- Needed: 3,000 a year, two per robot.
- Centre of a free-running rear wheel under a small indoor toy.
- Datum: wheel's centre, axis across the robot.
- Runs on a fixed stainless pin, 4.95 mm across, between two cheeks about 12.7 mm apart at the pin.
- Carries a rubber tyre 11 mm wide, 44 mm across outside. Its free bore is 31.2 mm, and it is to be stretched by 0.8 mm. A bead in the middle of the bore is 5 mm wide and 1 mm high.
- Load 8.4 N radial, about 47 rpm, no lubrication by the user.

At 8.4 N and 47 rpm a ball bearing would be wasted. The hub can be its own bearing if the plastic slides well on steel, so I mould it in acetal. Its 5.2 mm bore leaves 0.25 mm of play on the pin. Pressure is 8.4 N over 5 x 12 mm, about 0.14 MPa.

The boss is 12.1 mm long, slightly longer than the tyre is wide. It therefore touches the cheeks first and keeps the rubber off them, with about 0.3 mm free on each side. A 2 mm web in the middle joins boss and rim, with 0.8 mm fillets.

The rim is 32 mm across, which stretches the tyre by the 0.8 mm asked for. A groove 5 mm wide and 1 mm deep takes the bead, so the tyre can't walk off sideways. That groove is an undercut, and two slides form the rim. The hub is the same on both sides, so it fits either way round.

The part in build123d (millimetres):

```python
"""Idler hub. Rim, web and a boss that runs on the axle pin."""

import math
from build123d import *

DRAFT = 1
LEAD_IN = 0.4
ROOT_R = 0.8
WHEEL_R = 22
TYRE_W, TYRE_H = 11, 6
BEAD_W = 5
BEAD_H = 1
IDLER_WALL, IDLER_BORE = 2, 5.2
WHEEL_GAP = 0.8
WHEEL_FLOAT = 0.25
WELL_HALF = TYRE_W / 2 + WHEEL_GAP


def run(height, angle=DRAFT):
    """How far a drafted face leans over a height."""
    return height * math.tan(math.radians(angle))


def section(*points):
    """A half section of (radius, z) corners, to revolve about z."""
    with BuildSketch(Plane.XZ) as outline:
        Polygon(*points, align=None)
    return outline.sketch


half, boss_z, web = TYRE_W / 2, WELL_HALF - WHEEL_FLOAT, IDLER_WALL / 2
rim, hole = WHEEL_R - TYRE_H, IDLER_BORE / 2
boss, inner = hole + IDLER_WALL, rim - IDLER_WALL - BEAD_H / 2
with BuildPart() as hub:
    revolve(section((hole, 0), (rim - BEAD_H, 0), (rim - BEAD_H, BEAD_W / 2), (rim, BEAD_W / 2), (rim, half - LEAD_IN), (rim - LEAD_IN, half),
                    (inner + run(half), half), (inner, web), (boss + run(boss_z), web), (boss, boss_z),
                    (hole + LEAD_IN, boss_z), (hole, boss_z - LEAD_IN)), Axis.Z)
    fillet(hub.edges().filter_by(GeomType.CIRCLE).filter_by_position(Axis.Z, web - 0.1, web + 0.1), ROOT_R)
    mirror(about=Plane.XY)

result = hub.part
```
